A greased ball turntable outdoors needs a seal above and below its balls, 3,000 a year in all. Heights are from the ball row, and the lower side mirrors the upper. The turning outer ring has a 224 mm bore with a groove from 16.5 to 19 mm up, 232 mm across at its bottom. The fixed inner ring, 220 mm across, offers a flat face 15 mm up; on the lower side that face ends at a 204 mm neck with a 1 mm fillet. Speed is 1 rpm at most. Grit and blown rain must stay out at −20 to +80 °C, while old grease has to escape when new grease is pumped in.

The seal turns with the outer ring and rubs on the flat face of the inner one. Nitrile rubber stands grease and this temperature range, and a press mould makes the ring without a joint.

The foot is 3.1 mm thick for a 2.5 mm groove and 0.3 mm larger in radius than the groove's bottom. The squeeze holds it without glue.

From the foot a tapering lip slopes inward to a radius of 103.5 mm. That keeps its edge 0.5 mm outside the neck's fillet, so one shape serves both sides. The edge is 1.5 mm thick and moulded 0.7 mm below the face it rubs on. Fitted, it bends by that much and stays in touch as the rings move in their play. Grease pressure from the balls lifts it and lets old grease out.

The mould parts along the upper face, so no flash lies on the rubbing edge.

The part in CadQuery (millimetres):

```python
"""Lip seal. Its foot is gripped in the outer ring's groove, and its lip presses on the inner ring."""

import cadquery as cq

RACE_R = 111
RACE_GAP = 2
GROOVE_Z, GROOVE_W, GROOVE_DEEP = 16.5, 2.5, 4  # for the lip seals
LIP_R, LIP_T, LIP_PRESS, FOOT_GRIP = 103.5, 1.5, 0.7, 0.3
BAND_H = 30

heel, knee = RACE_R + RACE_GAP / 2 + GROOVE_DEEP + FOOT_GRIP, RACE_R - RACE_GAP / 2
low, high, tip = GROOVE_Z - FOOT_GRIP, GROOVE_Z + GROOVE_W + FOOT_GRIP, BAND_H / 2 - LIP_PRESS
seal = (
    cq.Workplane("XZ")
    .polyline([(heel, low), (heel, high), (knee, high), (LIP_R, tip + LIP_T), (LIP_R, tip), (LIP_R + LIP_T, tip), (knee, low)])
    .close()
    .revolve(360, (0, 0, 0), (0, 1, 0))
)

result = seal
```
